At each corner of a three-wheeled rover, this part joins two chassis beams and holds a steering column's upper bearing; three are needed a year. Measure heights from the chassis top and plan sizes from the steering axis, with y toward the chassis centre: the beams run 30° either side of y, their inner faces 6 mm outside lines through the axis, with M5 holes at 66, 112 and 136 mm and a 6 mm pin at 89 mm, all at −10. The 25 × 47 × 12 bearing ends at +22 and takes 1.27 kN sideways. A 52 mm motor stands up through the part at y 103 on an 84 mm wide plate, top at −6.5, which slides −1 to +6 mm in y and is clamped by M5 screws at x ±34. Two 12 mm pillars seat at (±54, 138), −17, on M5 cap screws from above, whose heads must stay below the deck that covers the top from y 137; M4 screws enter from above at (±31, 68) and (±72.5, 147.5), and M3 ones from outboard at −7 and +5.

Two beams, a bearing and a sliding motor meet here, so I mill one solid wedge from 6061, 20 mm thick. That depth takes the M5 side threads at mid-height with metal above and below. A 56 mm boss rises to +22 and leaves 4.5 mm of wall round the bearing, which sits on a shoulder with a 41 mm bore.

From below, a 13.5 mm deep recess guides the motor's plate by its sides. The 6.5 mm roof left above it is what the plate is clamped against, and its slots give the 1 and 6 mm of travel. The pin holes run 25 mm deep, through into this recess, so a punch can drive the pins back out of the beams.

A second pocket, with a 4 mm floor, takes out about 65 g. The underside is milled first, then the boss, its seat and the outline; the side holes are drilled and tapped in a jig.

The model, in CadQuery:

```python
"""Upper bracket. The origin is on the steering axis at the underside, 20 mm below the chassis top; FRAME_TOP, BOSS_TOP and GUIDE_SCREWS are heights above ground."""

import math
import cadquery as cq


def sin(a):
    return math.sin(math.radians(a))


def cos(a):
    return math.cos(math.radians(a))


def on_side(s, out, hand=1):
    """In a corner's frame (+y toward the middle of the chassis): s along a side from the steering axis, out beyond the line of the axes."""
    return hand * (s * sin(30) + out * cos(30)), s * cos(30) - out * sin(30)


def both(points):
    """The points and their mirror images across x = 0; half an outline becomes the whole."""
    return [*points, *((-p[0], *p[1:]) for p in reversed(points) if p[0])]


CLEAR = {2.5: 2.9, 3: 3.4, 4: 4.5, 5: 5.5, 6: 6.6, 8: 9}  # clearance holes
PITCH = {2.5: 0.45, 3: 0.5, 4: 0.7, 5: 0.8, 6: 1, 8: 1.25}  # coarse threads
THREAD_DEPTH = {3: 8, 4: 9, 5: 12, 8: 16}  # blind tapped holes
SEAT_PRESS = 0.02  # bearing seats are bored N7
SHEET = 3
FRAME_TOP = 618
WEB_IN = 6  # a side beam's inner face, beyond the line of the axes
WEB_OUT = WEB_IN + SHEET
FLANGE_SCREW = 20
CORNER_SCREWS, CORNER_PIN, SPRING_PIN_D, PIN_HOLE_L = (66, 112, 136), 89, 6, 25
CORNER_DECK_SCREW = 164
CHAIN_PITCH, BIG, SMALL = 6.35, 36, 18  # 04C, the steering chain; big, small: teeth
STEER_LINKS = 60
SLACKEN, TAKE_UP = 1, 6  # every motor slides this far in, to close its chain, and out, to take up 2 % of wear or more


def pitch_radius(teeth):
    return CHAIN_PITCH / 2 / sin(180 / teeth)


def centres(links):
    """Distance between the sprockets for a chain of so many links."""
    c = CHAIN_PITCH * (links - (BIG + SMALL) / 2) / 2
    for _ in range(20):
        lean = math.degrees(math.asin((pitch_radius(BIG) - pitch_radius(SMALL)) / c))
        c = CHAIN_PITCH * (links - BIG * (0.5 + lean / 180) - SMALL * (0.5 - lean / 180)) / 2 / cos(lean)
    return c


STEER_C = centres(STEER_LINKS)
GEAR_D = 52
BEARING_D = 47
BEARING_W = 12
BEARING_SHOULDER = 41
BEARING_SEAT = BEARING_D - SEAT_PRESS
BRACKET_T = 20
BOSS_D, BOSS_TOP, BRACKET_TO, MOTOR_SEAT_T = 56, 640, 178, 6.5
SLIDE, SLIDE_SCREW = [(14, -27), (42, -11), (42, 11), (14, 27)], 34  # the steering motor's slide
PILLAR_D = 12
PILLAR_SEAT = 3
PILLAR_HEAD = (9.5, 5.5)
BRACKET_PILLARS = both([(54, 138)])
STAY_FOOT = (31, 68)
GUIDE_SCREWS = (611, 623)
BRACKET_POINTS = both([STAY_FOOT, on_side(CORNER_DECK_SCREW, WEB_OUT - FLANGE_SCREW)])


def slots(d, points):
    """Holes drawn out along y, so that a chain can be tensioned that way."""
    middle = (TAKE_UP - SLACKEN) / 2
    return (
        cq.Workplane("XY")
        .pushPoints([(x, y + middle) for x, y in points])
        .slot2D(d + SLACKEN + TAKE_UP, d, 90)
        .extrude(BRACKET_T)
    )


def bracket_plate():
    """A corner bracket in plan: a wedge between the two beams, round the bearing."""
    neck = math.sqrt(BOSS_D ** 2 / 4 - WEB_IN ** 2)
    neck_y = on_side(neck, WEB_IN)[1]
    return (
        cq.Workplane("XY")
        .polyline(both([on_side(0, WEB_IN), on_side(BRACKET_TO, WEB_IN)]))
        .close()
        .extrude(BRACKET_T)
        .edges("|Z and >Y")
        .fillet(6)
        .union(cq.Workplane("XY").circle(BOSS_D / 2).extrude(BRACKET_T))
        .edges("|Z")
        .filter(lambda e: abs(e.Center().y - neck_y) < 0.01)
        .fillet(8)
    )


def recess(points, depth):
    """A recess in the underside, its corners rounded."""
    return cq.Workplane("XY").polyline(both(points)).close().extrude(depth).edges("|Z").fillet(6)


UPPER_POCKET = [(16, 32), (24, 45), (19, 69)]
POCKET_FLOOR = 4

# Guides the slide by its sides, and lets it move along the chain.
SLIDE_RECESS = [(x + 0.2, STEER_C + y + (TAKE_UP + 0.3 if y > 0 else -SLACKEN - 0.3)) for x, y in SLIDE]

base = FRAME_TOP - BRACKET_T
top = BOSS_TOP - base

# The boss of the upper bearing, with its seat, shoulder and lead-in.
boss = cq.Workplane("XY", origin=(0, 0, BRACKET_T)).circle(BOSS_D / 2).extrude(top - BRACKET_T)
bearing_bore = (
    cq.Workplane("XZ")
    .polyline([
        (0, 0),
        (BEARING_SHOULDER / 2, 0),
        (BEARING_SHOULDER / 2, top - BEARING_W),
        (BEARING_SEAT / 2, top - BEARING_W),
        (BEARING_SEAT / 2, top - 0.5),
        ((BEARING_SEAT + 1) / 2, top),
        (0, top),
    ])
    .close()
    .revolve(360, (0, 0), (0, 1))
)

bracket = (
    bracket_plate()
    .union(boss)
    .cut(bearing_bore)
    .cut(recess(SLIDE_RECESS, BRACKET_T - MOTOR_SEAT_T))
    .cut(recess(UPPER_POCKET, BRACKET_T - POCKET_FLOOR))
    .cut(slots(GEAR_D + 1, [(0, STEER_C)]))
    .cut(slots(CLEAR[5], both([(SLIDE_SCREW, STEER_C)])))
)

# Seats for the pillars in the underside; their screws' heads are sunk in the top.
bracket = (
    bracket
    .cut(cq.Workplane("XY").pushPoints(BRACKET_PILLARS).circle(PILLAR_D / 2).extrude(PILLAR_SEAT))
    .copyWorkplane(cq.Workplane("XY", origin=(0, 0, BRACKET_T)))
    .pushPoints(BRACKET_PILLARS)
    .cboreHole(CLEAR[5], *PILLAR_HEAD)
    .pushPoints(BRACKET_POINTS)
    .hole(4)
)

# The guide's screws, through the wall of the boss.
bracket = bracket.cut(
    cq.Workplane("XZ").pushPoints([(0, z - base) for z in GUIDE_SCREWS]).circle(3 / 2).extrude(BOSS_D)
)

# The pin holes run through, into the slide's recess, so that a punch drives the pins out of the beams.
for hand in (1, -1):
    side = cq.Plane(
        origin=(*on_side(0, WEB_IN, hand), BRACKET_T / 2),
        xDir=(hand * sin(30), cos(30), 0),
        normal=(hand * cos(30), -sin(30), 0),
    )
    screws = [(s, 0) for s in CORNER_SCREWS]
    bracket = (
        bracket
        .copyWorkplane(cq.Workplane(side))
        .pushPoints(screws)
        .hole(5, THREAD_DEPTH[5])
        .pushPoints(screws)
        .hole(5 - PITCH[5], THREAD_DEPTH[5] + 3 * PITCH[5])  # drilled three pitches past the thread
        .pushPoints([(CORNER_PIN, 0)])
        .hole(SPRING_PIN_D, PIN_HOLE_L)
    )

result = bracket
```
